In the elbow drive of a powered arm, this gear wheel takes the motion from a fast pinion to the next shaft at about 4.2 to 1. The pinion is case-hardened, with 12 teeth of module 0.4, 20° pressure angle and a profile shift of +0.35; the shafts are 12.4 mm apart. The wheel sits on a 4.025 mm shaft seat against a shoulder. Measured from that shoulder, another wheel's face runs 0.3 mm beyond it, and a large gear's face 3.3 mm on the wheel's own side. It carries up to 0.42 N m at some 400 rpm, greased, inside the forearm's shell. We build 150 drives a year.

Centre distance and pinion settle the teeth: 2 × 12.4 / 0.4 − 12 = 50. A shift of −0.35 balances the pinion's and keeps the distance standard. The tip diameter is 20.5 mm.

Width is what the neighbours leave. Between the two faces lie 3.6 mm; a 3.0 mm wheel keeps 0.3 mm on each side. The tooth force is 0.42 / 0.010 = 42 N, which is light for that width, so the wheel is a plain disc without a hub.

The 4.00 mm bore is pressed onto the 4.025 mm seat. Its broken edges leave 2.6 mm of grip. At a friction of 0.1 the torque needs 420 / (0.1 × 2 × π × 4 × 2.6) = 64 MPa of contact pressure, far less than this press gives, so there is no key to cut.

The blank is turned from 42CrMo4, a steel that wears well against the hard pinion, and its teeth are hobbed.

The part in CadQuery (millimetres):

```python
"""Second wheel. It turns about z; the shaft's shoulder lies at z = 7.2, with the wheel below it."""

import math
import cadquery as cq


class Gear:
    def __init__(self, module, teeth, shift, angle=20):
        self.module = module
        self.teeth = teeth
        self.shift = shift
        self.angle = angle


def sin(degrees):
    return math.sin(math.radians(degrees))


def cos(degrees):
    return math.cos(math.radians(degrees))


def polar(radius, angle):
    return radius * cos(angle), radius * sin(angle)


def tip(gear):
    return round(gear.module * (gear.teeth + 2 + 2 * gear.shift), 2)


SECOND_WHEEL = Gear(0.4, 50, -0.35)
SECOND_WHEEL_TEETH = (4.2, 7.2)


def backlash(gear):
    return round(0.08 * gear.module, 3)


def tooth_gaps(gear, teeth):
    """What the hob takes from a blank to leave involute teeth; a tooth points along x."""
    pitch = gear.module * gear.teeth / 2
    base, root, top = pitch * cos(gear.angle), tip(gear) / 2 - 2.25 * gear.module, tip(gear) / 2 + 0.1 * gear.module
    start, step = max(root, base), 360 / gear.teeth
    thick = gear.module * (math.pi / 2 + 2 * gear.shift * sin(gear.angle) / cos(gear.angle)) - backlash(gear)

    def involute(r):
        a = math.acos(min(base / r, 1))
        return math.tan(a) - a

    def at(r, way, tooth):
        half = math.degrees(thick / 2 / pitch + involute(pitch) - involute(r))
        return polar(r, tooth * step + way * half)

    middle = (start + top) / 2
    gaps = cq.Workplane("XY", origin=(0, 0, teeth[0])).circle(top + 1).moveTo(*at(start, -1, 0))
    for tooth in range(gear.teeth):
        gaps = (
            gaps.threePointArc(at(middle, -1, tooth), at(top, -1, tooth))
            .lineTo(*at(top, 1, tooth))
            .threePointArc(at(middle, 1, tooth), at(start, 1, tooth))
        )
        if root < start:
            gaps = gaps.lineTo(*at(root, 1, tooth)).lineTo(*at(root, -1, tooth + 1))
        if tooth < gear.teeth - 1:
            gaps = gaps.lineTo(*at(start, -1, tooth + 1))
    return gaps.close().extrude(teeth[1] - teeth[0])


def wheel_blank(gear, teeth, bore):
    return (
        cq.Workplane("XY", origin=(0, 0, teeth[0]))
        .circle(tip(gear) / 2)
        .circle(bore / 2)
        .extrude(teeth[1] - teeth[0])
        .edges(cq.selectors.RadiusNthSelector(-1))
        .chamfer(0.1)
        .edges(cq.selectors.RadiusNthSelector(0))
        .chamfer(0.2)
    )


SECOND_WHEEL_BLANK = wheel_blank(SECOND_WHEEL, SECOND_WHEEL_TEETH, 4)

result = SECOND_WHEEL_BLANK.cut(tooth_gaps(SECOND_WHEEL, SECOND_WHEEL_TEETH))
```
